A small circuit board with four contact pads has to be held behind a 2.5-inch drive, at the rear right corner of its tray. With x from the tray's centreline, y rearward and z from the underside, the drive ends at y = 101.25 and the board's front face lies at y = 102.9. The board covers x = 27.2 to 34.2 and z = 0.5 to 15, and is held by two 1.4 mm rivets at (x, z) = (30.9, 12.3) and (29.9, 5.6). The support is the outer face, at x = 35.6, of a steel side liner that ends at y = 99. Two 2 mm plastic pegs cross that face at (y, z) = (93.5, 4.8) and (96.5, 10.9); a rail outside it can be recessed by up to 0.8 mm. Sprung contacts push the board forward with 4 N in all. The yearly need is 300,000.

Only 1.65 mm separates drive and board, so the support must be thin sheet: stainless 304, 0.5 mm, pierced and bent once in a progressive die. It stands 1.15 mm clear of the drive.

The rear plate backs the whole board. A neck 7.2 mm high leads round the bend to a flange that lies on the liner's outer face and is spot-welded there. The 4 N act about 5.1 mm from the side leg, so the neck sees 4 × 5.1 / (7.2 × 0.5² / 6) = 68 MPa, well within soft 304.

Two 2.1 mm holes in the side leg pass the rail's pegs, and two 1.5 mm holes take the rivets. A 1 mm tooling hole sits in the rear plate. The inside bend radius is 0.6 mm, a little over the sheet's thickness.

The model, in FreeCAD:

```python
"""Contact bracket."""

import FreeCAD as App
import Part
from FreeCAD import Vector

DRIVE_W = 69.85
SHEET = 0.5
BEND_R = 0.6
HEIGHT = 15.5
LINER_X = (DRIVE_W + 0.35) / 2
RAIL_IN, RAIL_T = LINER_X + SHEET, 2.2
RAIL_OUT = RAIL_IN + RAIL_T
RIGHT_TOP = 13
RIGHT_END = 99
PEG_HOLE = 2.1
REAR_PEGS = [(93.5, 4.8), (96.5, 10.9)]
LEDGE_X = 27.2
BRACKET_Y, BRACKET_X, BRACKET_START, NECK_Z = 102.4, 34.2, 91, (5.2, 12.4)
RIVETS, RIVET_D, TOOLING_HOLE = [(30.9, 12.3), (29.9, 5.6)], 1.4, (32.1, 4.2)

X_AXIS, Y_AXIS = Vector(1, 0, 0), Vector(0, 1, 0)


def panel(x0, x1, y0, y1, z0, z1):
    """A rectangular plate by its edges."""
    return Part.makeBox(x1 - x0, y1 - y0, z1 - z0, Vector(x0, y0, z0))


def edges_along(shape, axis):
    """The straight edges parallel to an axis."""
    return [
        e for e in shape.Edges
        if abs(e.tangentAt(e.FirstParameter).dot(axis)) > 0.999
    ]


def nearest_edge(shape, point):
    """The edge whose middle lies closest to a point."""
    return min(shape.Edges, key=lambda e: e.CenterOfMass.distanceToPoint(point))


x, y = RAIL_IN + SHEET, BRACKET_Y + SHEET  # outer faces of the bent strip
profile = Part.makePolygon([
    Vector(LEDGE_X, BRACKET_Y, 0),
    Vector(RAIL_IN, BRACKET_Y, 0),
    Vector(RAIL_IN, BRACKET_START, 0),
    Vector(x, BRACKET_START, 0),
    Vector(x, y, 0),
    Vector(LEDGE_X, y, 0),
    Vector(LEDGE_X, BRACKET_Y, 0),
])
bracket = Part.Face(profile).extrude(Vector(0, 0, HEIGHT))
outer = nearest_edge(bracket, Vector(x, y, HEIGHT / 2))
bracket = bracket.makeFillet(BEND_R + SHEET, [outer])
inner = nearest_edge(bracket, Vector(RAIL_IN, BRACKET_Y, HEIGHT / 2))
bracket = bracket.makeFillet(BEND_R, [inner])

depth = y + SHEET - BRACKET_START
outline = panel(LEDGE_X, BRACKET_X, BRACKET_START, y + SHEET, 0, HEIGHT)
outline = outline.makeFillet(0.8, edges_along(outline, Y_AXIS))
outline = outline.fuse(
    panel(BRACKET_X, RAIL_OUT, BRACKET_START, y + SHEET, *NECK_Z)
)
rivets = [
    Part.makeCylinder(RIVET_D / 2 + 0.05, depth, Vector(px, BRACKET_START, pz), Y_AXIS)
    for px, pz in RIVETS
]
tooling = Part.makeCylinder(
    0.5, depth, Vector(TOOLING_HOLE[0], BRACKET_START, TOOLING_HOLE[1]), Y_AXIS
)
bracket = bracket.common(outline).cut(rivets + [tooling])

# flange, welded to the liner's outer face
flange = panel(RAIL_IN, x, BRACKET_START, RIGHT_END - 2, 2.8, RIGHT_TOP)
flange = flange.makeFillet(0.4, edges_along(flange, X_AXIS))
pegs = [
    Part.makeCylinder(PEG_HOLE / 2, SHEET, Vector(RAIL_IN, py, pz), X_AXIS)
    for py, pz in REAR_PEGS
]

result = bracket.fuse(flange).cut(pegs).removeSplitter()
Part.show(result)
```
